In a drain camera's head, the fork carries the camera ball and rolls it about the pipe's line; it works under water, may be 36 mm across at most, and must survive 180 N sideways on the nose, 45 mm in front of its rear face. Measured forward from that face, the ball, 32 mm in diameter and 20 wide, tilts on 5 mm trunnions at 32 mm; two 8 × 16 × 5 bearings start at −10.5 and −30.5, a steel seal sleeve of 8 mm bore fills −5.5 to 0, and a 5 × 5 mm drive clutch enters at the rear, at −32. It also holds an 8 × 27 mm tilt motor, whose gears have their axes at 9.35, 15.5, 22.7 and 32 mm along one side, the middle two on pressed-in 2 mm pins; a like pin on the other side, at 37.2 mm, stops the tilt. Fine leads pass from a slip ring between the bearings to motor and ball; 400 a year.

Shaft and fork are one piece of 6061, so no joint between them can loosen or leak. The shaft's seats are turned in one chucking to run true; the cheeks and gap are then milled, and the piece is anodised with the pin holes and all of the shaft behind the seal sleeve masked: a film of 10 µm would add about as much to the diameter, where k5 leaves the seats a band of only 6, and both bearings are pushed on over the shaft from the rear.

The shaft is 8 mm with a 3.5 mm bore for the leads. At the front bearing's middle, 180 N × 53 mm on 48 mm³ gives 198 MPa, against a yield of about 275. The rear end is bored to 5 mm for the clutch.

The gap is 20.4 mm wide and its floor clears the ball by 0.5 mm. The motor lies across the root, in a stepped bore that meets the shaft's, so the leads reach it inside.

Each cheek is cut flat at 13 mm from the axis, which leaves 5 mm under the 36 mm round for gears and a screwed cover. Each flat has an O-ring groove and four M1.6 threads. Round each trunnion, a 7.4 mm bore takes a seal and a bush.

CAD program (FreeCAD, mm):

```python
"""Fork."""

import math
import FreeCAD as App
import Part
from FreeCAD import Vector

X, Z = Vector(1, 0, 0), Vector(0, 0, 1)
PITCH = {1.6: 0.35, 2: 0.4, 3: 0.5, 4: 0.7, 5: 0.8, 6: 1, 8: 1.25}


def sin(degrees):
    return math.sin(math.radians(degrees))


def cos(degrees):
    return math.cos(math.radians(degrees))


def tan(degrees):
    return math.tan(math.radians(degrees))


def teardrop(x, first, second, more=0):
    """The face at x inside the outline round two circles (y, z, radius), grown by more."""
    way = math.degrees(math.atan2(second[1] - first[1], second[0] - first[0]))
    spread = math.degrees(math.acos((first[2] - second[2]) / math.dist(first[:2], second[:2])))

    def on(circle, angle):
        reach = circle[2] + more
        return Vector(x, circle[0] + reach * cos(way + angle), circle[1] + reach * sin(way + angle))

    a, b = on(first, spread), on(first, -spread)
    c, d = on(second, -spread), on(second, spread)
    return Part.Face(Part.Wire([
        Part.Arc(a, on(first, 180), b).toShape(),
        Part.LineSegment(b, c).toShape(),
        Part.Arc(c, on(second, 0), d).toShape(),
        Part.LineSegment(d, a).toShape(),
    ]))


HEAD_D = 36
ROLL_BEARING, ROLL_BEARINGS_Z = (8, 16, 5), (-10.5, -30.5)  # 688, 20 apart on a k5 shaft: 180 N sideways at the nose reaches their static rating
SEAL_D = 10
SWIVEL_Z = 32
BALL_R = 16
FORK_GAP = 20.4
FORK_FLAT = 13
FORK_TIP = 43
CHEEK_START = 2
FORK_FLOOR = SWIVEL_Z - BALL_R - 0.5
FORK_TAIL, FORK_BORE, FORK_BORE_END, FORK_CROSS_D, FORK_CROSS_Z = -32.4, 3.5, 6, 2, -23.8
FORK_GROOVE = (7.6, ROLL_BEARINGS_Z[1] - 0.9, ROLL_BEARINGS_Z[1])  # DIN 471 8
CLUTCH_D = 5
CLUTCH_L = 5
CLUTCH_Z = FORK_TAIL + 0.3
# diameters and heights
FORK = [
    (0, FORK_BORE_END),
    (FORK_BORE, FORK_BORE_END - FORK_BORE / 2 * tan(31)),
    (FORK_BORE, CLUTCH_Z + CLUTCH_L),
    (CLUTCH_D, CLUTCH_Z + CLUTCH_L),
    (CLUTCH_D, FORK_TAIL + 0.3),
    (CLUTCH_D + 2 * 0.3, FORK_TAIL),
    (ROLL_BEARING[0] + 0.005 - 2 * 0.3, FORK_TAIL),
    (ROLL_BEARING[0] + 0.005, FORK_TAIL + 0.3),
    (ROLL_BEARING[0] + 0.005, 0),
    (HEAD_D - 2 * CHEEK_START, 0),
    (HEAD_D, CHEEK_START),
    (HEAD_D, SWIVEL_Z),
    (2 * math.sqrt(HEAD_D**2 / 4 - (FORK_TIP - SWIVEL_Z) ** 2), FORK_TIP),
    (0, FORK_TIP),
]
MODULE = 0.3
PINION_TEETH = 17
IDLER_TEETH = 24
WHEEL_TEETH = 38
IDLERS_Z = [SWIVEL_Z - MODULE * ((IDLER_TEETH + WHEEL_TEETH) / 2 + k * IDLER_TEETH) for k in (0, 1)]
PINION_Z = IDLERS_Z[1] - MODULE * (IDLER_TEETH + PINION_TEETH) / 2
SWIVEL_MOTOR_X = 12.2
MOTOR_ROOM_D = 9.5
MOTOR_SEAT_X = 4
TRUNNION_GLAND_D = 7.4
CHEEK_LIP_BORE = 5.2
CHEEK_LIP_X = 10.6
CHEEK_PIN = 2
CHEEK_PIN_X = 11.5
SWIVEL_PIN_R = 5.2
CHEEK_SCREW = 1.6
GEAR_ROOM = [(0, PINION_Z, MOTOR_ROOM_D / 2), (0, SWIVEL_Z, 6.3)]
CHEEK_SEAL_OUT = 1.2
CHEEK_GROOVE = (1.5, 0.75)
CHEEK_SCREWS, CHEEK_TAP_DEPTH = [(s * y, z) for s in (-1, 1) for y, z in ((8.6, 7), (8.2, 36.7))], 4.2


def bore(point, into, diameter, depth):
    """The room of a flat-bottomed hole that goes into the part from a point."""
    return Part.makeCylinder(diameter / 2, depth, point, into)


def tapped(point, into, thread, depth):
    """The room of a blind thread, with the tap drill's hole and point below it."""
    core, deep = thread - PITCH[thread], depth + 1.6 * PITCH[thread]
    corners = [(0, 0), (thread, 0), (thread, depth), (core, depth), (core, deep), (0, deep + core / 2 * tan(31)), (0, 0)]
    section = Part.Face(Part.makePolygon([Vector(d / 2, 0, z) for d, z in corners]))
    room = section.revolve(Vector(0, 0, 0), Z, 360)
    room.Placement = App.Placement(point, App.Rotation(Z, into))
    return room


CHEEK_PINS = {1: IDLERS_Z, -1: [SWIVEL_Z + SWIVEL_PIN_R]}
CHEEK_PIN_SEAT = FORK_FLAT - CHEEK_PIN_X + 0.55

# the turned piece, with its round shoulders
corners = [Vector(d / 2, 0, z) for d, z in FORK]
shoulder = Part.Arc(corners[-3], Vector(HEAD_D / 2 * cos(20), 0, SWIVEL_Z + HEAD_D / 2 * sin(20)), corners[-2])
section = Part.Wire(Part.makePolygon(corners[-2:] + corners[:-2]).Edges + [shoulder.toShape()])
fork = Part.Face(section).revolve(Vector(0, 0, 0), Z, 360)

floor_d, start, end = FORK_GROOVE
ring = Part.makeCylinder(SEAL_D / 2, end - start, Vector(0, 0, start))
fork = fork.cut(ring.cut(Part.makeCylinder(floor_d / 2, end - start, Vector(0, 0, start))))

fork = fork.cut(Part.makeBox(FORK_GAP, 2 * HEAD_D, HEAD_D, Vector(-FORK_GAP / 2, -HEAD_D, FORK_FLOOR)))

for side in (-1, 1):
    face_x, into = side * FORK_FLAT, X * -side
    box_x = FORK_FLAT if side > 0 else -FORK_FLAT - HEAD_D
    fork = fork.cut(Part.makeBox(HEAD_D, HEAD_D, 2 * HEAD_D, Vector(box_x, -HEAD_D / 2, CHEEK_START)))

    width, depth = CHEEK_GROOVE
    outer = teardrop(face_x, *GEAR_ROOM, CHEEK_SEAL_OUT + width / 2).extrude(into * depth)
    inner = teardrop(face_x, *GEAR_ROOM, CHEEK_SEAL_OUT - width / 2).extrude(into * depth)
    fork = fork.cut(outer.cut(inner))

    for y, z in CHEEK_SCREWS:
        fork = fork.cut(tapped(Vector(face_x, y, z), into, CHEEK_SCREW, CHEEK_TAP_DEPTH))
    for z in CHEEK_PINS[side]:
        fork = fork.cut(bore(Vector(face_x, 0, z), into, CHEEK_PIN, CHEEK_PIN_SEAT))
    fork = fork.cut(bore(Vector(face_x, 0, SWIVEL_Z), into, TRUNNION_GLAND_D, FORK_FLAT - CHEEK_LIP_X))

fork = fork.cut(bore(Vector(FORK_FLAT, 0, SWIVEL_Z), -X, CHEEK_LIP_BORE, 2 * FORK_FLAT))
for diameter, end in ((MOTOR_ROOM_D, MOTOR_SEAT_X), (8, SWIVEL_MOTOR_X), (3, FORK_FLAT)):
    fork = fork.cut(bore(Vector(-FORK_FLAT, 0, PINION_Z), X, diameter, FORK_FLAT + end))
fork = fork.cut(bore(Vector(-SEAL_D, 0, FORK_CROSS_Z), X, FORK_CROSS_D, SEAL_D))  # the slip ring's leads go in here

result = fork.removeSplitter()
Part.show(result)
```
